Inside a servo motor's rear cover, one part has to hold both the rear bearing and the resolver. Lengths run rearward from the motor body's rear end.
- Body: bore 34 H7; M2 threads at (-16.6, ±9.5) and (16.9, ±9). Winding terminals reach to -3.75.
- Bearing 6 x 19 x 6, from -1.5 to 4.5. It slides, and a wave washer 1.6 high pushes on it with 20 N. Radial load 38 N.
- Resolver stator: flange 25 diameter, from 8.5 to 13.3. It is turned to zero, then held by three clamps with M2 screws at radius 14.4, at 0, 120 and 240°. Its rotor is 14 diameter and starts at 8.5.
- A lead guard takes two M2 screws at the same radius, at 90 and 270°.
- Cover: bore 34 H8, from 6.2 to 17. In front of it, from 0 to 4.5, a mouth of 35.8 with pockets for the shield's ears, 0.25 clear all round.
- Both joints keep out water to IP65. 10,000 a year.

Bearing and resolver need to run true to each other and to the body, so this is an A380 die casting with its seats and outside diameter turned.

The outside is 33.97 and serves twice: its front 3.2 mm centres the shield in the body, and its rear part centres the cover. Each has a groove 0.8 deep for a 1 mm O-ring.

Between the washer and the resolver stands a web 1.9 thick. Its bore is 14.6, wider than the 14 mm rotor, which so has nothing to rub on. The resolver's flange stands 0.3 above the rear face, level with a raised heel at the rim. A clamp bridges the two and pulls down flat.

Four ears, 2 mm thick, take the M2 screws into the body. Their uneven places let the shield go on one way only. The five rear holes are tapped M2, 4.2 deep, and the heel is spot-faced away where the guard's feet land.

The part in build123d (millimetres):

```python
"""Rear shield. z runs rearward along the shaft, and the motor body's rear end is at z = 53."""

from math import copysign, cos, radians, sin, tan
from build123d import *

HOUSING_TO = 53
CORE_DRAFT = 2
LEAD_IN = 0.3
SPIGOT_H, SPIGOT_PLAY = 3.2, 0.03
GROOVE_W = 1.3
GROOVE_H = 0.8
GROOVE_LAND = 1
M2 = 2
M2_5 = 2.5
PITCH = {M2: 0.4, M2_5: 0.45}
SHIELD_SCREWS = [(x, j * y) for j in (-1, 1) for x, y in ((-16.6, 9.5), (16.9, 9))]  # uneven, so that shield and cover fit one way only
CLAMP_THREAD = 4.2
REAR_BEARING, REAR_BEARING_Z = (6, 19, 6), 51.5  # 626, sliding
WAVE_FITTED = 1.6
RELIEF_H = 0.5
WAVE_Z = REAR_BEARING_Z + REAR_BEARING[2]
SHIELD_D, SHIELD_RIM_D, SHIELD_TO = 34, 35.4, 66
SHIELD_HUB_D, SHIELD_HUB_FROM, SHIELD_ROOM_D, SHIELD_ROOM_TO = 23, 51, 29.4, 58.5
SHIELD_WEB_D = 14.6  # wider than the resolver's rotor, which so has nothing to rub on
EAR_T, EAR_R, EAR_HOLE = 2, 1.95, 2.2
COVER_GROOVE_Z = 59.5
RESOLVER_Z = 61.5
RESOLVER_D = 25
RESOLVER_NECK_D = 22.6
HEEL_D, HEEL_H = 32, 0.3
CLAMPS = 3
CLAMP_R = 14.4
CLAMP_ANGLES = [k * 360 / CLAMPS for k in range(CLAMPS)]
GUARD_ANGLES = (90, 270)
GUARD_SPOT_D = 6
OUTLET_DRAFT = 0.75
UP = (Align.CENTER, Align.CENTER, Align.MIN)


def level(z):
    return Plane.XY.offset(z)


def polar(r, angle):
    return r * cos(radians(angle)), r * sin(radians(angle))


def section(*points):
    """A half section through (diameter, z) points, to be revolved about z."""
    with BuildSketch(Plane.XZ) as sketch:
        with BuildLine():
            Polyline(*[(d / 2, z) for d, z in points], close=True)
        make_face()
    return sketch.sketch


def drafted(sketch, height, angle, toward=(0, 0, 1)):
    """The sketch raised or lowered by height; going up, its walls lean in by angle."""
    with BuildPart() as prism:
        extrude(sketch, height, dir=toward)
        draft([face for face in prism.faces() if abs(face.normal_at().Z) < 0.01], level(sketch.bounding_box().min.Z), angle)
    return prism.part


def groove(d, z):
    """The section points of an O-ring groove that starts at z in a spigot."""
    return [(d - SPIGOT_PLAY, z), (d - 2 * GROOVE_H, z), (d - 2 * GROOVE_H, z + GROOVE_W), (d - SPIGOT_PLAY, z + GROOVE_W)]


def tapped_hole(d, depth):
    """The section of a blind tapped hole below z = 0, drilled 1.5 pitches deeper."""
    core, drilled = d - PITCH[d], depth + 1.5 * PITCH[d]
    return section((0, 0), (d, 0), (d, -depth), (core, -depth), (core, -drilled), (0, -drilled - 0.18 * core))


def make_tapped_hole(d, depth):
    with BuildPart() as hole:
        revolve(tapped_hole(d, depth), Axis.Z)
    return hole.part


def cored_room(hub_d, hub_to, outer_d, mouth, floor):
    """The section of a cored pocket round a bearing hub, drafted down to its round floor."""
    slope = tan(radians(CORE_DRAFT))
    with BuildSketch(Plane.XZ) as room:
        with BuildLine():
            Polyline((0, hub_to), (hub_d / 2, hub_to), (hub_d / 2 + abs(hub_to - floor) * slope, floor), (outer_d / 2 - abs(mouth - floor) * slope, floor),
                     (outer_d / 2 + slope, mouth + copysign(1, mouth - floor)), (0, mouth + copysign(1, mouth - floor)), close=True)
        make_face()
        fillet([v for v in room.vertices() if abs(v.Y - floor) < 0.01], 0.8)
    return room.sketch


def ears(play=0):
    """The rear shield's four ears."""
    with BuildSketch() as sketch:
        for at in SHIELD_SCREWS:
            SlotCenterPoint(Vector(at).normalized() * SHIELD_D / 2, at, 2 * (EAR_R + play))
    return sketch.sketch


def shield_rim():
    """The cast rim that carries the ears."""
    with BuildSketch(level(HOUSING_TO)) as rim:
        Circle(SHIELD_RIM_D / 2)
        add(ears())
        Circle(SHIELD_ROOM_D / 2, mode=Mode.SUBTRACT)
    return rim.sketch


outside, front, top = SHIELD_D - SPIGOT_PLAY, HOUSING_TO - SPIGOT_H, SHIELD_TO + HEEL_H
seat, seat_to = REAR_BEARING[1], WAVE_Z + WAVE_FITTED
with BuildPart() as shield:
    revolve(section((seat + 2 * LEAD_IN, SHIELD_HUB_FROM), (SHIELD_HUB_D + 1, SHIELD_HUB_FROM), (SHIELD_HUB_D + 1, front), (outside - 2 * LEAD_IN, front), (outside, front + LEAD_IN),
                    *groove(SHIELD_D, front + GROOVE_LAND), *groove(SHIELD_D, COVER_GROOVE_Z),
                    (outside, top - LEAD_IN), (outside - 2 * LEAD_IN, top), (HEEL_D, top), (HEEL_D, SHIELD_TO),
                    (RESOLVER_D + 2 * LEAD_IN, SHIELD_TO), (RESOLVER_D, SHIELD_TO - LEAD_IN), (RESOLVER_D, RESOLVER_Z),
                    (RESOLVER_NECK_D, RESOLVER_Z), (RESOLVER_NECK_D, RESOLVER_Z - RELIEF_H), (SHIELD_WEB_D, RESOLVER_Z - RELIEF_H),
                    (SHIELD_WEB_D, seat_to), (seat, seat_to), (seat, SHIELD_HUB_FROM + LEAD_IN)), Axis.Z)
    add(drafted(shield_rim(), EAR_T, OUTLET_DRAFT))
    revolve(cored_room(SHIELD_HUB_D, SHIELD_HUB_FROM, SHIELD_ROOM_D, front, SHIELD_ROOM_TO), Axis.Z, mode=Mode.SUBTRACT)
    with Locations(*[(x, y, HOUSING_TO) for x, y in SHIELD_SCREWS]):
        Cylinder(EAR_HOLE / 2, EAR_T, align=UP, mode=Mode.SUBTRACT)
    # tapped holes for the clamps and the lead guard, and spot faces through the heel for the guard's feet
    with Locations(*[(*polar(CLAMP_R, angle), SHIELD_TO) for angle in (*CLAMP_ANGLES, *GUARD_ANGLES)]):
        add(make_tapped_hole(M2, CLAMP_THREAD), mode=Mode.SUBTRACT)
    with Locations(*[(*polar(CLAMP_R, angle), SHIELD_TO) for angle in GUARD_ANGLES]):
        Cylinder(GUARD_SPOT_D / 2, HEEL_H, align=UP, mode=Mode.SUBTRACT)

result = shield.part
```
